- Keeps dust out of the slot in which a gripper jaw travels. It moves with the jaw.
- Datum: middle of the jaw's neck, x outward.
- Neck: 72 x 49 mm, corners R12.
- Slot in the plate below: 51 mm wide. It spans x = -37 to +72 with the jaw closed, and -72 to +37 with it open.
- The gripper's middle is at x = -83 when closed. The opposite jaw carries the same sheet, mirrored about that middle, so neither may cross it.
- Screw heads lie in the plate from 35.4 mm either side of the centre line.
- A foam ring round the neck presses from above with some 80 N.
- Runs greased on anodised aluminium, in grinding dust and coolant spray.
- Yearly need: 600.

The slot reaches 72 mm from the neck's middle, outward when closed and inward when open. A sheet 158 mm long extends 79 mm each way, so it always laps by 7 mm. Closed, it still stops 4 mm short of the gripper's middle.

The width of 70 mm laps the slot by 9.5 mm a side and stays just inside the screw heads.

It has to lie flat under a narrow ring of pressure, spring back from knocks and not rust. Hard-rolled 301 at 1.21 mm does that. It is cut by laser and tumbled, because a sharp edge would scrape grease and anodising off the plate. The outer corners are R10 for the same reason.

The hole follows the neck with 0.2 mm of play all round. The sheet can then settle on the plate by itself while the neck carries it along.

The model, in FreeCAD:

```python
"""Intermediate sheet."""

import FreeCAD as App
import Part
from FreeCAD import Vector

PAD_L = 72
SHUTTER_L, SHUTTER_W, SHUTTER_T, SHUTTER_R, SHUTTER_PLAY = 158, 70, 1.21, 10, 0.2  # intermediate sheet: laps its window by 7 or more
NECK_L, NECK_W, NECK_R = PAD_L, 49, 12


def rounded_plate(length, width, thickness, radius):
    """Plate centred on the origin in X and Y, with rounded upright edges."""
    box = Part.makeBox(length, width, thickness, Vector(-length / 2, -width / 2, 0))
    uprights = [e for e in box.Edges if e.BoundBox.ZLength > thickness / 2]
    return box.makeFillet(radius, uprights)


sheet = rounded_plate(SHUTTER_L, SHUTTER_W, SHUTTER_T, SHUTTER_R)
window = rounded_plate(NECK_L + 2 * SHUTTER_PLAY, NECK_W + 2 * SHUTTER_PLAY, 3 * SHUTTER_T, NECK_R + SHUTTER_PLAY)
window.translate(Vector(0, 0, -SHUTTER_T))

result = sheet.cut(window)
Part.show(result)
```
